Inside a robot's elbow a small motor turns a hollow reducer through spur gears. The part wanted is the large gear, which bolts to the reducer's hollow centre gear. Heights run from that gear's flange face toward the motor.

- Flange: Ø78, six M5 threads on Ø66. Spigot: Ø49.96, 17 mm long.
- Pinion: 24 teeth, module 1.5, 20°, 72 mm from the axis, its teeth from 0 to 17 mm.
- Housing wall: at 18 mm inside Ø76, and at 21 mm from there out to Ø122.
- Tooth force up to 400 N, reversing; 1,225 rpm; in grease.
- One per robot, 300 robots a year.

A 72 mm centre distance at module 1.5 needs 96 teeth in the pair, so the wheel has 72 and is Ø111 over its tips. At 400 N the teeth are lightly loaded, and true running matters more than hardness. I use 42CrMo4 bought quenched and tempered, and hob it last on its finished Ø50 bore. No heat follows that could warp the thin wheel.

The rim is 16 mm wide, 1 mm less than the pinion. The web is only 8 mm thick, because the screw heads need the room: 8 + 5 = 13 mm stays below the wall at 18. Through a full 16 mm the heads would reach 21 mm and rub.

About 6 mm of metal remains under the tooth roots. The spigot centres the wheel, and six M5 screws through 5.5 mm holes clamp it.

The model, in FreeCAD:

```python
"""J4 wheel."""

import math
import FreeCAD as App
import Part
from FreeCAD import Vector


def polar(radius, angle):
    return radius * math.cos(math.radians(angle)), radius * math.sin(math.radians(angle))


def circle_of(count, pcd, start=0):
    return tuple(polar(pcd / 2, start + 360 * k / count) for k in range(count))


CLEAR = {3: 3.4, 4: 4.5, 5: 5.5, 6: 6.6, 8: 9, 10: 11, 12: 13.5, 20: 22}
BACKLASH = 0.1

module = 1.5
wheel = 72
width = 16
web = 8
hub = 50
screw = 5
pcd = 66


def teeth(module, count):
    """Involute teeth of 20 degrees; one points along x."""
    pitch = module * count / 2
    base, root, tip = pitch * math.cos(math.radians(20)), pitch - 1.25 * module, pitch + module

    def involute(r):
        a = math.acos(min(base / r, 1))
        return math.tan(a) - a

    def half(r):
        return math.degrees((math.pi * module - BACKLASH) / (4 * pitch) + involute(pitch) - involute(r))

    def point(r, angle):
        return Vector(*polar(r, angle), 0)

    flank, step = (root, pitch - 0.2 * module, tip), 360 / count
    edges = []
    for a in (k * step for k in range(count)):
        edges += [
            Part.Arc(*(point(r, a - half(r)) for r in flank)).toShape(),
            Part.LineSegment(point(tip, a - half(tip)), point(tip, a + half(tip))).toShape(),
            Part.Arc(*(point(r, a + half(r)) for r in flank[::-1])).toShape(),
            Part.LineSegment(point(root, a + half(root)), point(root, a + step - half(root))).toShape(),
        ]
    return Part.Face(Part.Wire(edges))


def wheel_opening():
    """The bore with its chamfer and the recess above the web, as one turned body."""
    r, rim, fillet = hub / 2, module * (wheel - 11) / 2, 0.8
    start = Vector(rim - fillet, 0, web)
    middle = Vector(rim - fillet + fillet * math.sqrt(0.5), 0, web + fillet - fillet * math.sqrt(0.5))
    end = Vector(rim, 0, web + fillet)
    below = Part.makePolygon([Vector(0, 0, -1), Vector(r + 1.5, 0, -1), Vector(r, 0, 0.5), Vector(r, 0, web), start])
    above = Part.makePolygon([end, Vector(rim, 0, width + 1), Vector(0, 0, width + 1), Vector(0, 0, -1)])
    profile = Part.Wire(below.Edges + [Part.Arc(start, middle, end).toShape()] + above.Edges)
    return Part.Face(profile).revolve(Vector(0, 0, 0), Vector(0, 0, 1), 360)


gear = teeth(module, wheel).extrude(Vector(0, 0, width))
gear = gear.cut(wheel_opening())
for x, y in circle_of(6, pcd):
    gear = gear.cut(Part.makeCylinder(CLEAR[screw] / 2, web + 1, Vector(x, y, -0.5)))

result = gear
Part.show(result)
```
